First gear of a servo's train, on the motor shaft, giving an 8:1 reduction. Heights are from the motor's front face.

The shaft is 2 mm across up to 1.4 mm. From there to 3.5 mm it is a straight-knurled end, 1.25 mm over the knurl. The mating wheel has 72 teeth of module 0.3, 20° pressure angle and profile shift −0.45. Its face lies from 1.85 to 3.25 mm and its axis is 12.15 mm away. Around the pinion is a fixed pocket of 4.5 mm diameter with its ceiling at 3.8 mm.

It turns at up to 17,000 rpm in grease, and carries 60 mN·m whenever the motor stalls, in both directions. The grip on the shaft must not slip. 30,000 a year.

An 8:1 ratio against 72 teeth asks for 9. The 12.15 mm centres are the standard ones for 81 teeth of module 0.3, so the shift is +0.45, equal and opposite to the wheel's. That shift also thickens the roots, which so few teeth would otherwise have undercut.

The pinion is 3.57 mm over its tips, 0.46 mm clear of the pocket. Stall puts 60 / 1.35 = 44 N on a tooth.

A 1.2 mm bore pressed on the 1.25 mm knurl keys it without a screw, for which there is no room, and leaves 0.5 mm of steel under the roots. The length of 2.1 mm uses the whole knurl and runs past the wheel's face at both ends, so small errors in height cost no tooth contact. It is turned, drilled and hobbed in 16MnCr5, then case-hardened against wear at 17,000 rpm.

The part in CadQuery (millimetres):

```python
"""Motor pinion. Its lower end is at z = 0, which lies 1.4 mm above the motor's front face."""

import math
import cadquery as cq

EDGE_BREAK = 0.1
PINION_THINNING = 0.01  # the wheel gives the rest of the backlash
MODULE = 0.3
TEETH = 9
SHIFT = 0.45
PRESSURE = math.radians(20)
ROOT_ROUND = 0.2  # the rounded root takes this share of the module
MOTOR_PINION_LENGTH = 2.1
MOTOR_SHAFT_END = 1.2

PITCH_D = MODULE * TEETH
TIP_D = MODULE * (TEETH + 2 + 2 * SHIFT)
ROOT_D = TIP_D - 4.5 * MODULE


def involute(angle):
    return math.tan(angle) - angle


def polar(radius, angle):
    return radius * math.cos(angle), radius * math.sin(angle)


def half_tooth(radius):
    """Half the angle that an involute tooth takes at this radius."""
    roll = math.acos(min(PITCH_D / 2 * math.cos(PRESSURE) / radius, 1))
    thickness = MODULE * (math.pi / 2 + 2 * SHIFT * math.tan(PRESSURE)) - PINION_THINNING
    return thickness / PITCH_D + involute(PRESSURE) - involute(roll)


def teeth_outline():
    """A spur gear with a tooth on +x."""
    root, tip = ROOT_D / 2, TIP_D / 2
    start = root + ROOT_ROUND * MODULE
    radii = [start + (tip - start) * k / 4 for k in range(5)]
    flank = [(r, half_tooth(r)) for r in radii]
    (foot_r, foot), (tip_r, land) = flank[0], flank[-1]
    pitch = 2 * math.pi / TEETH
    outline = cq.Workplane("XY").moveTo(*polar(foot_r, -foot))
    for at in (k * pitch for k in range(TEETH)):
        outline = (
            outline
            .spline([polar(r, at - a) for r, a in flank[1:]], includeCurrent=True)
            .threePointArc(polar(tip_r, at), polar(tip_r, at + land))
            .spline([polar(r, at + a) for r, a in reversed(flank[:-1])], includeCurrent=True)
            .threePointArc(polar(root, at + pitch / 2), polar(foot_r, at + pitch - foot))
        )
    return outline.close()


def pinion(length, bore):
    """A bored pinion."""
    return (
        teeth_outline()
        .extrude(length)
        .faces(">Z")
        .workplane(origin=(0, 0, 0))
        .hole(bore)
        .edges("%CIRCLE")
        .filter(lambda e: math.isclose(e.radius(), bore / 2, abs_tol=1e-6))
        .chamfer(EDGE_BREAK)
    )


result = pinion(MOTOR_PINION_LENGTH, MOTOR_SHAFT_END)
```
